When a contactor's coil lets go, springs throw its moving carrier 9 mm forward. Two buffers must stop it without letting the contacts bounce shut; their open gap is 6 mm.

Take the carrier's flat front face at rest as datum. Each buffer sits in a pocket of the housing, 9.4 x 31.4 mm at its mouth. The mouth lies 1.2 mm in front of the datum and the pocket's floor 3 mm in front. The buffer is glued to that floor, as the carrier leaves it free whenever the contactor closes.

The return springs push with 40 N falling to 27 N over the whole travel. Three contact springs add 35 N falling to 22 N each over the first 3 mm. Together that is 33.5 x 9 + 3 x 28.5 x 3 = 558 N mm, or 0.56 J for the pair of buffers. Afterwards the 27 N stays on them.

Cabinet air reaches 40 °C, and the coil close by is warmer. We use 60,000 a year.

Stopping the carrier is easy; the hard part is to give little of the blow back. I use a high-damping NBR with about 15% rebound. It returns 0.15 x 0.56 = 0.084 J, which against 27 N of spring moves the carrier about 3 mm, half of the contact gap.

The buffer is a plain pad, 8 x 30 x 3 mm, so it can be cut from sheet on a steel-rule die. Its 3 mm fill the depth from the pocket's floor to the carrier, and 1.2 mm of that stands proud. I estimate that the blow squeezes it by 0.7 mm, still to be tested, which would keep the carrier 0.5 mm off the housing.

Rubber keeps its volume when squeezed, so the pad is 0.7 mm smaller than its pocket on every side and can spread. At the full squeeze this takes 2.3 x (9.4 x 31.4 - 240) = 127 of the 0.7 x 240 = 168 mm³ displaced; the rest bulges over the pocket's edge into the 0.5 mm gap, so the test must also show that the edge does not chafe it. At rest the two pads bear 27 / 480 = 0.06 MPa, too little to flatten them much over the years. The corners have a 2 mm radius.

The part in FreeCAD (millimetres):

```python
"""Buffer."""

import FreeCAD as App
import Part
from FreeCAD import Vector

CUSHION_R = 2
BUFFER = (8, 30, 3)

length, width, height = BUFFER
block = Part.makeBox(length, width, height, Vector(-length / 2, -width / 2, 0))
corners = [e for e in block.Edges if abs(e.BoundBox.ZLength - height) < 0.01]
result = block.makeFillet(CUSHION_R, corners)

Part.show(result)
```
